The aluminium coil former of a small linear motor is screwed to the end of a shaft that carries weld current, and must stay insulated from it, centred, and firm under 90 N of push and pull. From a shoulder 11.95 mm across, the shaft has a 7.97 mm pilot 5.7 mm long; the former's end plate is 3 mm thick with a 10 mm hole, and a 15 mm washer under an M5 screw clamps the stack with about 3 kN. Two identical insulators, one from each side, are wanted for each of 400 motors a year, and the former can reach 140 °C if the motor is held under load.

Two flanged bushes that almost meet inside the plate's hole insulate both faces and the bore with one part number. They are turned and reamed from phenolic laminate rod, which creeps less under a screw than a thermoplastic would. 140 °C is hard on laminate, so that state must stay rare.

Each flange is 15 mm across, like the washer, and 1.5 mm thick. The stack is then 1.5 + 3 + 1.5 = 6 mm, 0.3 mm longer than the pilot, so the screw clamps it and not the shaft. Each neck is 1.4 mm long. Two of them leave 0.2 mm free in the 3 mm plate, so the flanges always close on it.

The smallest bearing face is at the shaft's shoulder: 62 mm², pressed with 48 MPa. The neck is 9.97 mm and the bore 8 mm, which centres the former.

The model, in CadQuery:

```python
"""Coil insulator."""

import cadquery as cq

SNUG = 0.03

SHAFT_PILOT_D = 8
FORMER_PLATE = 3
INSULATOR_D, INSULATOR_T, INSULATOR_NECK_D = 15, 1.5, 10  # two of them keep the weld circuit off the former
CHAMFER = 0.2

bore_r = SHAFT_PILOT_D / 2
flange_r = INSULATOR_D / 2
neck_r = (INSULATOR_NECK_D - SNUG) / 2
height = INSULATOR_T + FORMER_PLATE / 2 - 0.1

result = (
    cq.Workplane("XY")
    .polyline([
        (bore_r, 0),
        (flange_r - CHAMFER, 0),
        (flange_r, CHAMFER),
        (flange_r, INSULATOR_T),
        (neck_r, INSULATOR_T),
        (neck_r, height - CHAMFER),
        (neck_r - CHAMFER, height),
        (bore_r, height),
    ])
    .close()
    .revolve(360, (0, 0, 0), (0, 1, 0))
)
```
